Top member of a spraying drone's centre frame, 1,500 a year. Millimetres from its centre, x right, y forward.

Four arms lie on the diagonals. Each arm's clamp meets the plate from below with M4 bolts at radii 72 and 118, 21.5 either side of the diagonal, and 4 mm pips, 2 high, on the diagonal at radii 78 and 112. At full thrust every arm pushes inward with 2.4 kN.

The canopy's M3 screws come from above at (±63.5, ±117) and (±100, 0), and need threads here. Rubber dampers at (±62, ±22) have 6 mm necks for a 2.5 mm panel.

A board 104 square, its corners cut by 24, must lift out through the middle, with arm leads laid back along the diagonals to radius 65. Two battery lugs on the board go in from above and reach forward to y = 61, and thin leads pass through before and behind it. Radars 72 wide reach in to y = ±122.5; boxes of up to 62 x 40 are taped on top at y = ±92.

Stay 3.5 inside the outline (±54, ±139.5), (±122, ±72), (±108.5, ±56), its corners rounded by 16, 7 and 7. It is damp inside.

The push of the arms lies in the plane of the part, so a flat sheet does the job. The dampers' necks set its thickness at 2.5 mm. I choose 6061-T6, laser-cut and anodised against damp; every hole comes from one cutting, which keeps the four arms true to each other.

Bolts get 4.5 mm holes and the pips 4.2 mm, so the pips locate and the bolts only clamp. The canopy's threads are M3 clinch nuts in 4.2 mm holes, as 2.5 mm of sheet holds too few turns.

The board's opening follows its outline with 2.2 mm to spare. A slot 52 mm wide carries it on to y = ±66 for the battery lugs and the thin leads. Slots 22 mm wide run out along the diagonals to radius 69 for the leads. They stop 7 mm short of the inner pip holes, so metal still joins the two sides of each clamp. What remains is a ring round a large opening. That ring carries the 2.4 kN, and its stiffness is to be tested.

The part in build123d (millimetres):

```python
"""Upper plate."""

import math
from build123d import *

PLAN = [(54, 139.5), (122, 72), (108.5, 56)]  # a quarter of the outline: end, ear, waist
PLAN_RADII = [16, 7, 7]
END_Y = PLAN[0][1]
GASKET_W = 3.2
CANOPY_SCREWS = [(sx * x, y) for sx in (1, -1) for x, y in ((63.5, 117), (100, 0), (63.5, -117))]
RADAR_NECK = 64
PLATE_T = 2.5
ROOT_BOLT = 21.5
ROOT_R, ROOT_SPAN = 95, 46  # the middle of each clamp, and from bolt to bolt along the arm
ROOT_PIP_X = 17
ROOT_PIP_HOLE = 4.2
CLINCH_HOLE = {3: 4.2, 4: 5.4}  # for self-clinching nuts and standoffs
POWER_BOARD_HALF, POWER_BOARD_CUT = 52, 24
LEAD_NOTCH = (22, 69)  # width and reach along the arm: its leads are laid back into it while the power board passes
DAMPERS = [(sx * 62, sy * 22) for sx in (1, -1) for sy in (1, -1)]
DAMPER_HOLE = 6


def outline(corners, radii, inset=0.0, z=0.0):
    """An anticlockwise polygon with rounded corners, moved in by inset, as a face at height z."""
    edges, arcs = [], []
    radii = radii if isinstance(radii, list) else [radii] * len(corners)
    for k, radius in enumerate(radii):
        before, here, after = (Vector(*corners[i % len(corners)], z) for i in (k - 1, k, k + 1))
        a, b = (here - before).normalized(), (after - here).normalized()
        side, turn = math.copysign(1, a.cross(b).Z), math.acos(a.dot(b))
        left_a, left_b = Vector(-a.Y, a.X), Vector(-b.Y, b.X)
        middle = (left_a + left_b).normalized()
        radius = max(radius - side * inset, 0.6)
        centre = here + middle * ((inset + side * radius) / math.cos(turn / 2))
        arcs.append([centre - v * (side * radius) for v in (left_a, middle, left_b)])
    for arc, following in zip(arcs, arcs[1:] + arcs[:1]):
        edges += [Edge.make_three_point_arc(*arc), Edge.make_line(arc[2], following[0])]
    return Face(Wire(edges))


def polar(r, across, angle):
    return tuple((Rot(0, 0, angle) * Pos(r, across)).position)[:2]


ARM_ANGLES = [45 + 90 * k for k in range(4)]
ROOT_BOLTS = [polar(r, side * ROOT_BOLT, a) for a in ARM_ANGLES for r in (ROOT_R - ROOT_SPAN / 2, ROOT_R + ROOT_SPAN / 2) for side in (1, -1)]
ROOT_PIPS = [polar(ROOT_R + side * ROOT_PIP_X, 0, a) for a in ARM_ANGLES for side in (1, -1)]
POWER_BOARD_CORNERS = [polar(POWER_BOARD_HALF, side * (POWER_BOARD_HALF - POWER_BOARD_CUT), a) for a in (0, 90, 180, 270) for side in (-1, 1)]
BODY_CORNERS = [(sx * x, sy * y) for sx, sy in ((1, 1), (-1, 1), (-1, -1), (1, -1)) for x, y in PLAN[:: -sx * sy]]
BODY_RADII = [r for way in (-1, 1, -1, 1) for r in PLAN_RADII[::way]]

with BuildPart() as plate:
    with BuildSketch():
        add(outline(BODY_CORNERS, BODY_RADII, GASKET_W + 0.5))
        with Locations(*ROOT_BOLTS):
            Circle(4.5 / 2, mode=Mode.SUBTRACT)
        with Locations(*ROOT_PIPS):
            Circle(ROOT_PIP_HOLE / 2, mode=Mode.SUBTRACT)
        with Locations(*CANOPY_SCREWS):
            Circle(CLINCH_HOLE[3] / 2, mode=Mode.SUBTRACT)
        with Locations(*DAMPERS):
            Circle(DAMPER_HOLE / 2, mode=Mode.SUBTRACT)
        with Locations((0, END_Y), (0, -END_Y)):
            RectangleRounded(RADAR_NECK + 12, 44, 5, mode=Mode.SUBTRACT)  # round the radars
        add(outline(POWER_BOARD_CORNERS, 3, -2.2), mode=Mode.SUBTRACT)  # the power board lifts out through it
        RectangleRounded(52, 132, 8, mode=Mode.SUBTRACT)  # way for the leads
        for angle in ARM_ANGLES[:2]:
            RectangleRounded(2 * LEAD_NOTCH[1], LEAD_NOTCH[0], 4, angle, mode=Mode.SUBTRACT)
    extrude(amount=PLATE_T)

result = plate.part
```
